- A robot's wrist cables run through the middle of its roll drive; this gear turns the hollow input shaft round them.
- Shaft: 25 mm outside. A flange on it, with six M3 threads on a 35 mm circle, faces the gear 19 mm from the rear face of the gear's teeth.
- Pinion: 42 teeth, module 1.5, 75 mm away. Its teeth cover this gear's tooth band, which lies 0 to 11 mm from that rear face.
- A fixed wall stands 5 mm behind the rear face; screw heads must clear it.
- The gear room is 119 mm across.
- Speed 3,600 rpm, torque 2.5 N m, reversing, in grease.
- 1,000 a year.

With the pinion and centre distance given, the gear has 58 teeth and a 90 mm tip circle, well inside the room. The tooth force is only 2.5 / 0.0435 = 57 N, but the pitch line runs at about 16.5 m/s. I therefore take 16MnCr5, hobbed, case-hardened, with flanks and bore ground.

The tooth band is 11 mm wide. A 44 mm hub continues to 19 mm, where it meets the shaft's flange, so gear and shaft join face to face without a key. Such a key would have weakened the thin hollow shaft.

Six M3 screws pass right through the hub from the rear. Their 3 mm heads leave 2 mm to the wall. On the 35 mm circle the 3.4 mm holes keep 3.3 mm of steel towards the 25 mm bore and 2.8 mm towards the hub's outside.

CAD program (CadQuery, mm):

```python
"""J4 hollow gear."""

import math
import cadquery as cq

LEAD_IN = 0.5
CLEAR = {3: 3.4, 4: 4.5, 5: 5.5, 6: 6.6, 8: 9, 12: 14, 16: 18}
J4_MODULE = 1.5
J4_TEETH = (42, 58)
J4_GEAR_W = 11
J4_GEAR_HUB = 19
J4_GEAR_HUB_D = 44
J4_GEAR_CIRCLE = 35
INPUT_BEARING = (25, 37, 7)
BACKLASH = 0.06


def radial(radius, angle):
    return (radius * math.cos(math.radians(angle)), radius * math.sin(math.radians(angle)))


def teeth(module, count):
    """Involute teeth of 20 degrees, one of them on +X; the blank gives them their tips."""
    pitch = module * count / 2
    base, root, tip = pitch * math.cos(math.radians(20)), pitch - 1.25 * module, pitch + 1.1 * module

    def involute(r):
        a = math.acos(min(base / r, 1))
        return math.tan(a) - a

    def half(r):
        return math.degrees((math.pi * module / 2 - BACKLASH) / (2 * pitch) + involute(pitch) - involute(r))

    profile = cq.Workplane("XY").moveTo(*radial(root, -half(root)))
    for k in range(count):
        rising, falling = ([radial(r, 360 * k / count + way * half(r)) for r in (root, pitch, tip)] for way in (-1, 1))
        profile = (
            profile.threePointArc(rising[1], rising[2])
            .lineTo(*falling[2])
            .threePointArc(falling[1], falling[0])
        )
        if k < count - 1:
            profile = profile.lineTo(*radial(root, 360 * (k + 1) / count - half(root)))
    return profile.close()


tip_r = J4_MODULE * (J4_TEETH[1] + 2) / 2
hub_r = J4_GEAR_HUB_D / 2
bore_r = INPUT_BEARING[0] / 2

# A section of (radius, z) turned about Z, with every standing edge chamfered.
blank = (
    cq.Workplane("XZ")
    .polyline([
        (bore_r + LEAD_IN, 0),
        (tip_r - LEAD_IN, 0),
        (tip_r, LEAD_IN),
        (tip_r, J4_GEAR_W - LEAD_IN),
        (tip_r - LEAD_IN, J4_GEAR_W),
        (hub_r, J4_GEAR_W),
        (hub_r, J4_GEAR_HUB - LEAD_IN),
        (hub_r - LEAD_IN, J4_GEAR_HUB),
        (bore_r + LEAD_IN, J4_GEAR_HUB),
        (bore_r, J4_GEAR_HUB - LEAD_IN),
        (bore_r, LEAD_IN),
    ])
    .close()
    .revolve(360, (0, 0, 0), (0, 1, 0))
)

screws = (
    cq.Workplane("XY")
    .polarArray(J4_GEAR_CIRCLE / 2, 0, 360, 6)
    .circle(CLEAR[3] / 2)
    .extrude(J4_GEAR_HUB)
)

gear = blank.cut(screws).intersect(teeth(J4_MODULE, J4_TEETH[1]).extrude(60, both=True))

result = gear
```
